A light robot car, 400 g in all, needs tyres that grip smooth floors and table tops. Each driven wheel carries about 1.4 N in normal running and 15 N when a child leans on the car.

The rim is 19.6 mm wide. A raised band in its middle, 16 mm wide and 53.4 mm across, stands between two seats of 52 mm diameter. The tyre has to hold there by its own tension, without glue, and a learner fits it by hand. The axle sits 32.5 mm above the floor, and that sets the rolling radius. Between the deck's edge and the tyre's mid-plane there are 16 mm. Annual need is 20,000 pieces.

Grip under only 1.4 N calls for a soft, hollow tyre, so this is natural rubber with thin walls: 1.9 mm under the tread and 2 mm at the sides.

It is 65 mm across and 20 mm wide, which leaves 6 mm to the deck. The inside is open toward the rim. The side walls end as two beads, 2 mm wide, that drop on either side of the 16 mm band. Their free bore is 50.9 mm, so the 52 mm seats stretch them by 2 %, and that tension holds the tyre.

The hollow is 59.4 mm across and the bore only 50.9 mm, so a core fixed to the mould would be trapped. The tyre is therefore compression moulded between two halves round a loose core, then stretched off the core by hand.

Twenty cross bars, 0.9 mm high, form the tread. Each widens in the middle round a six-sided pocket. The shoulders are rounded.

CAD program (build123d, mm):

```python
"""Tyre."""

from build123d import *

WHEEL_R = 32.5
TYRE_W = 20
TREAD_DEPTH, TREAD_BLOCKS = 0.9, 20
TYRE_WALL, BEAD_W = 1.9, 2  # the tyre is hollow
RIM_R = 26
BEAD_R = RIM_R - 0.55  # the beads are stretched 2 % onto the rim


def tyre_section(radius, half, shoulder):
    with BuildSketch(Plane.XZ) as section:
        with Locations((BEAD_R, 0)):
            Rectangle(radius - BEAD_R, 2 * half, align=(Align.MIN, Align.CENTER))
        fillet(section.vertices().group_by(Axis.X)[-1], shoulder)
    return section.sketch


floor = WHEEL_R - TREAD_DEPTH
half = TYRE_W / 2
with BuildPart() as block:  # a cross bar that widens round a six-sided pocket
    with BuildSketch(Plane.YZ.offset(floor - 3)):
        side = [(2.2, -half), (2.2, -5.4), (3.9, -2.8), (3.9, 2.8), (2.2, 5.4), (2.2, half)]
        Polygon(*side, *[(-y, -z) for y, z in side], align=None)
        Polygon((0, -4), (2, -1.8), (2, 1.8), (0, 4), (-2, 1.8), (-2, -1.8), align=None, mode=Mode.SUBTRACT)
    extrude(amount=5)
    revolve(tyre_section(WHEEL_R, half - 0.6, 2.4), mode=Mode.INTERSECT)
with BuildPart() as tyre:
    revolve(tyre_section(floor, half, 2.6))
    with PolarLocations(0, TREAD_BLOCKS, start_angle=180 / TREAD_BLOCKS):
        add(block.part)
    revolve(tyre_section(floor - TYRE_WALL, half - BEAD_W, 1), mode=Mode.SUBTRACT)

result = tyre.part
```
